Each backup battery for a server needs its own serial number and barcode, which a technician can read with the pack in its holder.

- It goes on the pack's top, on a polyester label already in place. The flat area is 76.5 mm long and 32.9 mm wide; beyond that the long edges curve away.
- Bands at both ends of the pack stand 0.2 mm above the label. They slide in the holder, and the sticker must stay below them.
- It belongs in the quarter next to the pack's key, and leaves at least half of the top free for the label's own print.
- Each one is printed singly, dark on light.
- Air at 10 to 45 °C, for up to three years.
- Needed: 200,000 a year.

White self-adhesive PET, 0.1 mm thick, gives a light ground for the barcode and matches the polyester below. It rises to 0.1 mm under the end bands, so the holder doesn't scrape it.

The size is 26.5 x 14.5 mm. That is about 380 mm² of some 2,500 mm² of flat top, so most of the label's print stays in view. It also fits within one quarter of the top, clear of the curved edges, where a stiff little sticker would tend to lift.

The corners are rounded to 1.5 mm, because a square corner is the first to peel. The outline is one die-cut on a printed roll, so that each serial number can be printed just before the sticker is used.

The part in CadQuery (millimetres):

```python
"""Serial sticker."""

import cadquery as cq

STICKER_L, STICKER_W, STICKER_R, STICKER_T = 26.5, 14.5, 1.5, 0.1

result = (
    cq.Workplane("XY")
    .rect(STICKER_L, STICKER_W)
    .extrude(STICKER_T)
    .edges("|Z")
    .fillet(STICKER_R)
)
```
